The cutting motor of a robotic mower needs a watertight housing that moves up and down through the hull, open at the top for a lid. From the motor's mounting face, up positive: the motor is 54 mm across and 62 mm high, with a shaft seal of its own, a centring ring 22 mm across and 3 mm deep below and four M4 threads on a 38 mm circle at 45°. The lid lies at +94 mm, with four screws at 47.5 mm radius and 45°. A blade guard bears on the underside with four screws at 33 mm radius on the main axes, and a rubber flange seals there at 40 mm radius. The hull's opening, 46.5 mm in radius, lies at +50 to +54 mm, and the housing slides ±20 mm through it. A root may push the guard with 140 N, 33 mm below the datum. Wet grass below, dry above; 40,000 a year.

The housing hangs from its lid, so a push on the guard bends it like a tube: 140 N × 127 mm = 17.8 N m. A wall of 2.6 mm at about 86 mm across has 13,900 mm³, and the stress is only 1.3 MPa. What matters is a stiff, flat seat for the motor, hence glass-filled PA6, moulded with the opening as parting line.

The outside is 84 mm across at the floor and 86 mm at the top, a draft of 0.6° that still passes the hull's opening. The bosses for the lid's screws stand outside the wall, but only in the top 14 mm, so they stay above the opening at the lowest position.

The floor is 3 mm thick, with a 22.1 mm hole that centres the motor. A groove 2 mm wide and 1.2 mm deep takes an O-ring outside the motor's screws, so one ring seals shaft hole and screws together. The guard's screws enter blind bosses, closed at the top by 2 mm, and let no water in.

The model, in CadQuery:

```python
"""Motor cup, about its own axis. z counts up from the lawn at the middle cutting height; the motor's mounting face, the brief's datum, lies at z = 66."""

import math
import cadquery as cq

WALL = 3  # thickness of the floor
FINE_DRAFT = 0.6  # on bosses, ribs and bores
CORNER_R = 1.5
PILOT_D = 3.3
BOSS_D = 8.4
CUP_R, CUP_Z, CUP_TOP = 42, 63, 160
CUTTER_PCD = 38
CUTTER_PILOT = 22
CUTTER_RING, CUTTER_GROOVE = (46, 1.5), (2, 1.2)  # O-ring round the motor's screws; width and depth of its groove
GUARD_SCREWS, CUP_SCREWS = (33, 4), (47.5, 4)  # radius, count


def slope(degrees):
    return math.tan(math.radians(degrees))


def peg(points, d, z0, z1, draft=FINE_DRAFT):
    """Bosses, or the cores of holes: d across at z0, and growing by their draft toward z1."""
    height = abs(z1 - z0)
    cone = cq.Solid.makeCone(
        d / 2, d / 2 + height * slope(draft), height, cq.Vector(0, 0, z0), cq.Vector(0, 0, z1 - z0)
    )
    return cq.Workplane("XY").pushPoints(points).eachpoint(lambda loc: cone.moved(loc))


def pilot(points, d, mouth, bottom):
    """The cored holes of thread-forming screws."""
    return peg(points, d, mouth, bottom, -FINE_DRAFT)


def rib(a, b, tip, root, t=1.6, draft=FINE_DRAFT):
    """A rib along x from a to b, t thick at the height of its tip and growing toward its root."""
    growth = 2 * (root - tip) * slope(draft)
    return (
        cq.Workplane("XY", origin=((a + b) / 2, 0, tip))
        .rect(b - a, t)
        .workplane(offset=root - tip)
        .rect(b - a + growth, t + growth)
        .loft(ruled=True)
    )


def polar(radius, count, start=0):
    turns = [math.radians(start + 360 * k / count) for k in range(count)]
    return [(radius * math.cos(t), radius * math.sin(t)) for t in turns]


floor, guard, lid = CUP_Z + WALL, polar(*GUARD_SCREWS), polar(*CUP_SCREWS, 45)
centre = [(0, 0)]

cup = peg(centre, 2 * CUP_R, CUP_Z, CUP_TOP)
lid_rib = rib(CUP_R - 1, CUP_SCREWS[0] - 2, CUP_TOP - 13, CUP_TOP, 2.4)
for angle in (45, 135, 225, 315):
    cup = cup.union(lid_rib.rotate((0, 0, 0), (0, 0, 1), angle))
cup = cup.union(peg(lid, BOSS_D, CUP_TOP - 14, CUP_TOP))

cavity = peg(centre, 2 * (CUP_R - 2.6), floor, CUP_TOP).faces("<Z").edges().fillet(CORNER_R)
cup = cup.cut(cavity)

cup = cup.union(peg(guard, BOSS_D, floor + 11, floor - 1))
cup = cup.cut(pilot(guard, PILOT_D, CUP_Z, floor + 9))
cup = cup.cut(pilot(lid, PILOT_D, CUP_TOP, CUP_TOP - 11.5))

middle, (width, depth) = sum(CUTTER_RING), CUTTER_GROOVE
groove = (
    cq.Workplane("XY", origin=(0, 0, floor - depth))
    .circle((middle + width) / 2)
    .circle((middle - width) / 2)
    .extrude(depth)
)
bore = cq.Workplane("XY", origin=(0, 0, CUP_Z)).circle((CUTTER_PILOT + 0.1) / 2).extrude(WALL)
screws = (
    cq.Workplane("XY", origin=(0, 0, CUP_Z))
    .pushPoints(polar(CUTTER_PCD / 2, 4, 45))
    .circle(4.4 / 2)
    .extrude(WALL)
)
cup = cup.cut(groove).cut(bore).cut(screws)

result = cup
```
